In a litter box's waste bin a removable frame holds the bag's mouth open round the port and carries the flap that shuts it. Datum: the port's centre on the bin's inner floor. The port is 99.5 by 264.5 mm through a 2 mm floor. At each short side, 140.15 mm out, stands a 15 mm wide hook that catches 12.1 mm up, with a barb that reaches 0.85 mm inward. The flap is 265 mm long and swings on 4 mm pins about an axis 49.5 mm to the right and 6.4 mm up; its 8 mm tails must find a stop when it is 66 degrees open. Keep at least 85 by 230 mm clear for clumps. Up to 4 kg of damp waste can lie on it, and it also hangs upside down. 60,000 a year.

One polypropylene moulding does it: a frame that waste doesn't stick to much and that washes clean. The opening is 95 by 260 mm and widens downward by a degree.

Below the flange a short spigot fits the port with 0.25 mm all round, which is room for the bag's film. The bag is pulled over the frame and tucked under the flange, so the frame's own seat clamps it while the bin is upright. Upside down the frame hangs on the hooks and the seat opens to nearly 0.3 mm, far more than the film's thickness. Only the tuck holds the film then, so the bag must be long enough for the waste to rest on the lid and not pull at the frame.

The flange is 2 mm thick, with a 4 mm rim that stiffens it. It reaches 12 mm past the opening on the hinge side, where the flap's tails come to rest. Two ears have 4.25 mm eyes, in which the 4 mm pins turn freely.

At each end three ribs rise to just under the hook's catch. The hooks lap them by about 0.6 mm, enough to hold the frame upside down, and a firm pull frees it.

CAD program (build123d, mm):

```python
"""Bag holder. The port's centre on the bin's inner floor lies at x = 82.5, y = 10, z = 104; x runs to the right and z up."""

from functools import cache
from math import radians, tan
from build123d import *

DRAFT = 0.6
PLAY = 0.3
PIN_EYE = 4.25
SEAM_Y = 10
BIN_FLOOR = 102
BIN_WALL = 2
PORT_X0, PORT_X1, PORT_L = 35, 130, 260
FLAP_X = 132
FLAP_LAP = 2.5
FLAP_PLAY = 0.8
KNUCKLE_D = 8
FLAP_TAIL = 8
HOLDER_FLANGE = 7
HOLDER_RIM = 4
HOLDER_EAR = 3.5


def tand(angle):
    return tan(radians(angle))


def across(y):
    """A sketch plane square to y: it has x and z, and looks toward -y."""
    return Plane.XZ.offset(-y)


def level(z):
    return Plane.XY.offset(z)


def cones(plane, spots, d, length, draft=DRAFT):
    """Bosses or core pins: d across at the plane, widening by the draft over their length (negative: behind the plane)."""
    way = plane.z_dir * (1 if length > 0 else -1)
    stands = [Plane(plane.from_local_coords((*spot, 0)), x_dir=plane.x_dir, z_dir=way) for spot in spots]
    if not draft:
        return [Solid.make_cylinder(d / 2, abs(length), stand) for stand in stands]
    return [Solid.make_cone(d / 2, d / 2 + abs(length) * tand(draft), abs(length), stand) for stand in stands]


PORT_X, PORT_W = (PORT_X0 + PORT_X1) / 2, PORT_X1 - PORT_X0
BIN_INSIDE = BIN_FLOOR + BIN_WALL
HOLDER_END = PORT_L / 2 + HOLDER_FLANGE
HOLDER_UNDER = BIN_INSIDE + 0.1
HOLDER_SEAT = HOLDER_UNDER + BIN_WALL
HOLDER_RIGHT = FLAP_X + FLAP_TAIL + 2
FLAP_Z, FLAP_END = HOLDER_SEAT + KNUCKLE_D / 2 + PLAY, PORT_L / 2 + FLAP_LAP
BIN_HOOK_H = 12
BIN_CATCH = HOLDER_UNDER + BIN_HOOK_H


@cache
def make_bag_holder():
    """The bag's mouth is pulled over it and tucked under its flange. It comes out with the bag and with the flap shut"""
    left, ear = PORT_X0 - HOLDER_FLANGE, FLAP_END + FLAP_PLAY
    middle, width = (left + HOLDER_RIGHT) / 2, HOLDER_RIGHT - left
    with BuildPart() as holder:
        with BuildSketch(level(HOLDER_UNDER)):  # flange with a low rim
            with Locations((middle, SEAM_Y)):
                RectangleRounded(width, 2 * HOLDER_END, 3)
        extrude(amount=BIN_WALL + HOLDER_RIM, taper=DRAFT)
        with BuildSketch(level(HOLDER_SEAT)):
            with Locations((middle, SEAM_Y)):
                RectangleRounded(width - 3.2, 2 * HOLDER_END - 3.2, 1.4)
        extrude(amount=HOLDER_RIM, taper=-DRAFT, mode=Mode.SUBTRACT)
        with BuildSketch(level(HOLDER_UNDER)):  # spigot
            with Locations((PORT_X, SEAM_Y)):
                RectangleRounded(PORT_W + 2 * BIN_WALL, PORT_L + 2 * BIN_WALL, 2 + BIN_WALL)
        extrude(amount=0.2 - BIN_WALL, taper=5)
        with BuildSketch(level(HOLDER_SEAT)):
            with Locations((PORT_X, SEAM_Y)):
                RectangleRounded(PORT_W, PORT_L, 2)
        extrude(amount=BIN_FLOOR - HOLDER_SEAT, taper=-1, mode=Mode.SUBTRACT)
        for s in (-1, 1):
            with BuildSketch(level(BIN_CATCH - 0.1)):  # three ribs for the bin's hook
                with Locations(*[(PORT_X + x, SEAM_Y + s * (HOLDER_END - 0.1)) for x in (-5, 0, 5)]):
                    Rectangle(1.4, 6)
            extrude(amount=HOLDER_UNDER - BIN_CATCH + 0.1, taper=-DRAFT)
            with BuildSketch(level(HOLDER_SEAT)):  # an ear for the flap's pin
                with Locations((FLAP_X, SEAM_Y + s * (ear + HOLDER_EAR / 2))):
                    Rectangle(KNUCKLE_D + 2, HOLDER_EAR)
            extrude(amount=KNUCKLE_D + 1, taper=DRAFT)
        add(cones(across(SEAM_Y - HOLDER_END), [(FLAP_X, FLAP_Z)], PIN_EYE, -2 * HOLDER_END, 0), mode=Mode.SUBTRACT)
    return holder.part


result = make_bag_holder()
```
